- Signal contact in a charger's Type 2 socket. Through it, car and cable report to the electronics, with 20 mA at most.
- Yearly need: 200,000, as each socket has two.
- Datum: back of the socket's bore, on the contact's axis; z toward the driver, with the socket's rim at z 38.
- Plug pin: 3 mm in diameter. Contact has to begin 15 mm below the rim, so that the pilots make last and break first.
- Socket bore: a lead-in from 7.2 mm at the back to 6.3 mm at z 1.2, then narrowing to 5.8 mm at z 23.1, where a lip leaves a 3.6 mm opening.
- Retainer behind: face at z 0, with a 2.7 mm hole.
- O-ring: 4 × 1.5. No water may pass the contact into the electronics.
- Wire: AWG24, leaving backward.
- Outdoors, −30 to +40 °C, with rain in the open socket.

With only 20 mA to carry, spring matters more than conductivity, so this contact is phosphor bronze, silvered. It is turned from bar and then milled to a fork.

- **Fork:** a 3.4 mm window, cut straight through the 5.2 mm body, leaves two prongs up to 0.9 mm thick. A 1.8 mm slot parts them at the mouth.
- **Grip:** the mouth is bored to 2.8 mm, so a 3 mm pin bears on the bore's edges along the slot and spreads each prong by 0.15 mm. Behind it the pin runs free in the window. The entry is countersunk to 3.6 mm.
- **Sequence:** a length of 23 mm puts the mouth 38 − 23 = 15 mm below the rim.
- **Seal:** a 6 mm land holds the O-ring in a groove 4 mm across. The bore squeezes it to 1.15 mm, or 23%. The metal between window and wire bore is solid for 6.5 mm, so water cannot run through.
- **Hold:** the land is too wide for the retainer's 2.7 mm hole, and the body for the lip in front.
- **Wire:** crimped in a 2.2 mm tail with a 1 mm bore.

The part in CadQuery (millimetres):

```python
"""Pilot sleeve."""

import cadquery as cq

PILOT_SLEEVE = dict(length=23, mouth=2.8, body=5.2, seal=4, tail=2.2, wire=1, tail_l=8)
SLEEVE_LEAD, SLEEVE_BAND, SLEEVE_FLOOR, FORK_GAP, FORK_WINDOW = 0.4, 4.5, 5.5, 1.8, 3.4
GLAND_Z = 2.2
GLAND_W = 2
LAND_L = 4.4
LAND_H = 1


def drill(d, depth, z):
    """A drilled hole with its point, up from z."""
    return (
        cq.Workplane("XZ")
        .polyline([(0, z), (d / 2, z), (d / 2, z + depth), (0, z + depth + 0.3 * d)])
        .close()
        .revolve(360, (0, 0), (0, 1))
    )


def groove(d, width, z):
    return cq.Workplane("XY", origin=(0, 0, z - width / 2)).circle(d).circle(d / 2).extrude(width)


def contact_sleeve(length, mouth, body, seal, tail, wire, tail_l):
    """Crimp barrel, solid land with an O-ring, and fingers that pinch the Type 2 pin at the mouth only"""
    sleeve = (
        cq.Workplane("XY")
        .circle(body / 2)
        .extrude(length)
        .union(cq.Workplane("XY").circle(seal / 2 + LAND_H).extrude(LAND_L))
        .union(cq.Workplane("XY").circle(tail / 2).extrude(-tail_l))
        .cut(groove(seal, GLAND_W, GLAND_Z))
        .cut(drill(wire, tail_l - 2, -tail_l))
        .faces(">Z")
        .workplane(origin=(0, 0, length))
        .cskHole(mouth, mouth + 2 * SLEEVE_LEAD, 90, depth=SLEEVE_BAND)
    )

    # a fork
    z0, z1 = SLEEVE_FLOOR + 1, length - SLEEVE_BAND
    window = (
        cq.Workplane("YZ")
        .center(0, (z0 + z1) / 2)
        .slot2D(z1 - z0 + FORK_WINDOW, FORK_WINDOW, 90)
        .extrude(body, both=True)
    )
    gap = (
        cq.Workplane("YZ")
        .center(0, length)
        .rect(FORK_GAP, 2 * SLEEVE_BAND)
        .extrude(body, both=True)
    )
    return sleeve.cut(window).cut(gap)


result = contact_sleeve(**PILOT_SLEEVE)
```
